- Cushions a flat metal arm that runs back over a wearer's shoulder.
- The arm is 38 mm wide. Measured from its front end, it is flat for 95 mm, then bends down.
- Two M4 button heads, 7.6 mm across and 2.2 mm high, stand out of its underside, 17 mm from the front end and 12 mm to each side of the middle.
- A thicker main pad ends 1 mm ahead of the arm. Its underside lies 7 mm below the arm's and should touch the shoulder first.
- Worst load: 70 N, through a jacket.
- No metal edge along the arm's sides may press on the wearer.
- Two per yoke, 10 a year.

The main pad leaves 7 mm under the arm and should carry first, so I choose 6 mm foam. The pad is cut flat from sheet by laser, which needs no tool, and glued on.

It is 95 mm long and stops where the bend begins, so it never has to fold. At 42 mm wide it stands 2 mm past each side of the arm and covers the long edges. The corners have a 3 mm radius.

Two 9 mm holes clear the 7.6 mm screw heads. The heads are 2.2 mm high, so they lie 3.8 mm below the foam's face. If the whole 70 N came on one pad, its 3,860 mm² would see 18 kPa, a soft pressure through a jacket.

The model, in FreeCAD:

```python
"""Bridge pad. Under an arm of the bridge, whose screw heads lie in its holes.
y runs back, with the arm's front end at y = 16; x = 0 is the arm's middle, and z = 0 its underside."""

import FreeCAD as App
import Part
from FreeCAD import Vector

BRIDGE_Y = 135
BRIDGE_R = 24
BRIDGE_ARM = (119, 157)
BRIDGE_TOE = 16
BRIDGE_PAD_T = 6
BRIDGE_HOLES = [(126, 33), (150, 33)]

middle, half = sum(BRIDGE_ARM) / 2, (BRIDGE_ARM[1] - BRIDGE_ARM[0]) / 2 + 2

pad = Part.makeBox(2 * half, BRIDGE_Y - BRIDGE_R - BRIDGE_TOE, BRIDGE_PAD_T,
                   Vector(-half, BRIDGE_TOE, -BRIDGE_PAD_T))
pad = pad.makeFillet(3, [e for e in pad.Edges if e.BoundBox.ZLength > BRIDGE_PAD_T / 2])

holes = [Part.makeCylinder(9 / 2, BRIDGE_PAD_T + 2, Vector(x - middle, y, -BRIDGE_PAD_T - 1))
         for x, y in BRIDGE_HOLES]
pad = pad.cut(holes)

result = pad
Part.show(result)
```
